A coreless motor in a tiny servo turns at 20,500 rpm in both directions with 0.5 mN m at stall, and this pinion passes that to the first wheel at a reduction of 27:8. Measured up from the motor's face, the 0.8 mm shaft ends at 2.7 mm and has a flat from 0.8 mm up that leaves 0.6 mm of thickness; the wheel (27 teeth, module 0.22, 25 degree pressure angle, shift -0.8, tip 6.1 mm) lies from 1.25 to 1.85 mm on an axis 3.75 mm away. The pinion goes on before the motor is pushed up through a 2.62 mm hole in a deck whose top is at 1.05 mm, and a fixed post ends at 3.65 mm above it. The yearly need is 500,000, for use from -30 to +60 C.

Passing the deck's hole comes first: eight teeth of module 0.22 with a shift of +0.3 give a full tip of 2.33 mm, cut to 2.29 mm so that the teeth end less pointed, which clears 2.62 mm. The positive shift also thickens the small teeth at their roots.

It is moulded in PA6, light and cheap at this number. The bore is blind and D-shaped, 1.65 mm deep and 0.02 mm under the shaft's size. The press only centres the pinion; the flat carries the torque. That matters because just 0.26 mm of nylon lies between bore and tooth root, too little for a heavy press.

The body is 2.4 mm long and ends 0.2 mm under the post. If it creeps up that far, its teeth still cover nearly all of the wheel's 0.6 mm face. The closed end is 0.75 mm thick and takes a single central gate, sunk in a pocket 0.2 mm deep so that its stub cannot touch the post.

The part in build123d (millimetres):

```python
"""Motor pinion. Its closed end on z = 0; the blind bore is pressed on the flat of the motor's shaft.

Drawn upside down: in the servo z = 0 is the upper end, 3.45 mm above the motor's face, and +z points down to the motor.
"""

from math import acos, cos, pi, radians, sin, tan
from build123d import *

PLATE = 1.05
DECK = 12.15  # top of the gear deck, above the servo's underside
UNDER_DECK = DECK - PLATE
MOTOR_PINION = (8, 0.22, 0.3, 2.29, 1.3)
PRESSURE_ANGLE = 25
BACKLASH = 0.015  # half off the pinion's teeth, half off the wheel's
SWELL_ROOM = 0.02  # more backlash, all off the wheel's teeth, for the nylon to swell into
PINION_FACE = 2.4  # of the motor's pinion, which begins at the deck's face
PINION_PRESS = 0.02
GATE_POCKET_D = 0.8
GATE_POCKET = 0.2
MOTOR_SHAFT_D = 0.8
MOTOR_SHAFT_FLAT = 0.6  # thickness left at the flat
MOTOR_SHAFT_OUT = 2.7
UP = (Align.CENTER, Align.CENTER, Align.MIN)


def level(z):
    return Plane.XY.offset(z)


def polar(r, angle):
    return (r * cos(angle), r * sin(angle))


def teeth(gear, z):
    """Involute spur teeth, the first on +x, with rounded roots."""
    count, module, shift, tip_d, root_d = gear
    is_wheel = count > 12
    alpha, pitch_r, tip_r, root_r = radians(PRESSURE_ANGLE), module * count / 2, tip_d / 2, root_d / 2
    base_r = pitch_r * cos(alpha)
    start_r, foot_r = max(base_r, root_r + 0.4 * module), root_r + 0.2 * module
    thick = module * (pi / 2 + 2 * shift * tan(alpha)) - BACKLASH / 2 - (SWELL_ROOM if is_wheel else 0)

    def half(r):
        return thick / (2 * pitch_r) + tan(alpha) - alpha - tan(acos(base_r / r)) + acos(base_r / r)

    # A wheel's flank is one arc, a pinion's more curved flank two. Below it the gap narrows, more so in a wheel, whose mate has sharp tips
    arcs, narrowing = ([(0, 0.4, 1)], 0.7) if is_wheel else ([(0, 0.12, 0.35), (0.35, 0.65, 1)], 0.9)
    flanks = [[start_r + part * (tip_r - start_r) for part in arc] for arc in arcs]
    step = 2 * pi / count
    foot = step / 2 - narrowing * (step / 2 - half(start_r))
    with BuildSketch(level(z)) as outline:
        with BuildLine():
            for at in (k * step for k in range(count)):
                for side in (-1, 1):
                    Line(polar(foot_r, at + side * foot), polar(start_r, at + side * half(start_r)))
                    for flank in flanks:
                        ThreePointArc([polar(r, at + side * half(r)) for r in flank])
                Line(polar(tip_r, at - half(tip_r)), polar(tip_r, at + half(tip_r)))
                ThreePointArc(polar(foot_r, at + foot), polar(root_r, at + step / 2), polar(foot_r, at + step - foot))
        make_face()
    return outline.sketch


def d_shape(d, flat, z, press=0):
    """A shaft at its flat, or the bore that is pressed on it."""
    with BuildSketch(level(z)) as outline:
        Circle((d - press) / 2)
        with Locations((flat - d / 2 - press / 2, 0)):
            Rectangle(d, 2 * d, align=(Align.MIN, Align.CENTER), mode=Mode.SUBTRACT)
    return outline.sketch


with BuildPart() as pinion:
    extrude(teeth(MOTOR_PINION, 0), PINION_FACE)
    extrude(d_shape(MOTOR_SHAFT_D, MOTOR_SHAFT_FLAT, PINION_FACE, PINION_PRESS), DECK - UNDER_DECK - MOTOR_SHAFT_OUT, mode=Mode.SUBTRACT)
    Cylinder(GATE_POCKET_D / 2, GATE_POCKET, align=UP, mode=Mode.SUBTRACT)

result = pinion.part
```
